The lever of a hand rivet gun pushes a rod, and the rod must be free to turn about its own length, a full circle, while the lever swings through 38°. Design the piece between them.

It lives in two 11 mm eyes in the lever's 3 mm cheeks, which measure 19 mm over their outsides. The frame's walls are about 20 mm apart there. The rod comes in square to the eyes' axis, midway between the cheeks. Its shank is 6.5 mm and its flat head 10 mm across and 2.5 mm high. The head's end face must bear exactly on the eyes' axis. During the swing the rod shifts sideways, square to the eyes' axis, by a millimetre or so.

Thrust is 6 kN; the rod also pulls back with 1.2 kN. At assembly the rod is already in place, and the lever comes to it from the side. Greased. One per tool, 50,000 a year.

A round bar with a T-slot milled across it meets every demand at once. The slot slides over the rod's head from the side, lets the head turn and shift, and holds it both ways.

The bar is 10.85 mm in diameter and 19 mm long, kept in place by the frame's walls. The slot's neck is 7 mm wide. Its pocket is 10.5 mm wide and 2.7 mm deep, measured from the bar's axis, so the head bears on the axis with 0.2 mm of end play. At each end 4.25 mm of full round remain for the 3 mm cheeks.

In the middle only half the bar is left. About 17.6 N m on 30 mm³ is 580 MPa, so the material is 42CrMo4, hardened, which yields above 900 MPa. The blank is cut and squared on a header, then milled while soft.

The model, in OpenSCAD:

```openscad
// Lever trunnion. A T-slot across it takes the rod's head.

$fn = 96;

PLAY = 0.15;  // comes off the bar's diameter, as the bar is hardened and not ground
HANDLE_W = 19;
TRUNNION_D = 11;
ROD_D = 6.5;
ROD_HEAD = [10, 2.5];
TEE_PLAY = [0.5, 0.2];
CHAMFER = 0.4;

module bar(d, h, c) {
    r = d / 2;
    rotate_extrude()
        polygon([
            [0, -h / 2],
            [r - c, -h / 2],
            [r, -h / 2 + c],
            [r, h / 2 - c],
            [r - c, h / 2],
            [0, h / 2]
        ]);
}

module slot(wide, deep) {
    translate([-deep / 2, 0, 0])
        cube([deep, 2 * TRUNNION_D, wide + TEE_PLAY[0]], center = true);
}

module trunnion() {
    difference() {
        bar(TRUNNION_D - PLAY, HANDLE_W, CHAMFER);
        slot(ROD_D, TRUNNION_D);
        slot(ROD_HEAD[0], ROD_HEAD[1] + TEE_PLAY[1]);
    }
}

trunnion();
```
